- Keeps a toothed belt from walking off the outer side of a pulley.
- Datum: the pulley's outer face and its axis.
- Pulley: 100.7 mm over the tooth tips. The belt's edge runs 0.5 mm inside the face, and its back lies on a 104 mm circle.
- The belt is fitted sideways over this face, so the part must come off.
- A clamping plate lies 3 mm above the face. Its six 2.9 mm screws pass through to the pulley on a 33 mm radius, 20° to each side of 0°, 120° and 240°. Four M3 screws nearer its middle hold it to the axle.
- A separate ring, 52 mm across, lies in the middle, between the face and the plate. Its finger, 12 mm wide, runs outward from 3 mm above the face and turns down over the belt, 53 mm from the axis.
- Load: only the belt's sideways drift. Drive torque passes elsewhere.
- Indoors, dry; ten a year.

Only a light sideways rub reaches this part, so a flat PLA print will do. It is a ring 3 mm thick, which fills the space under the clamping plate and so gets clamped over its inner part.

The outside is 104 mm. That stands 1.6 mm above the tooth tips and comes level with the belt's back, so the whole edge of the belt's body has a wall beside it. It clears the ring's finger by 1 mm. The outer rim has a 1 mm chamfer on the side away from the belt.

The 54 mm bore leaves 1 mm all round the ring in the middle. Six 3.4 mm clearance holes let the plate's screws through, so the flange needs no fasteners of its own. It lifts away once these six and the plate's four M3 screws are out and the plate, then the ring with its finger, are off. Printed flat, it needs no supports.

The model, in FreeCAD:

```python
"""Pulley flange."""

import math
import FreeCAD as App
import Part
from FreeCAD import Vector

CLEAR = {3: 3.4, 4: 4.5, 5: 5.5}
PULLEY_D = 104
FLANGE_T = 3
SPIDER_SCREW_R = 33
SPIDER_SCREW_SPREAD = 20


def polar(r, angle):
    return r * math.cos(math.radians(angle)), r * math.sin(math.radians(angle))


SPIDER_OUTER = [polar(SPIDER_SCREW_R, a + k * SPIDER_SCREW_SPREAD) for a in (0, 120, 240) for k in (1, -1)]
KEEPER_R = 26


def make_pulley_flange():
    flange = Part.makeCylinder(PULLEY_D / 2, FLANGE_T)
    top = [e for e in flange.Edges if e.CenterOfMass.z > FLANGE_T - 0.01]
    flange = flange.makeChamfer(1, top)
    holes = [Part.makeCylinder(KEEPER_R + 1, FLANGE_T)]
    for x, y in SPIDER_OUTER:
        holes.append(Part.makeCylinder(CLEAR[3] / 2, FLANGE_T, Vector(x, y, 0)))
    return flange.cut(holes)


result = make_pulley_flange()
Part.show(result)
```
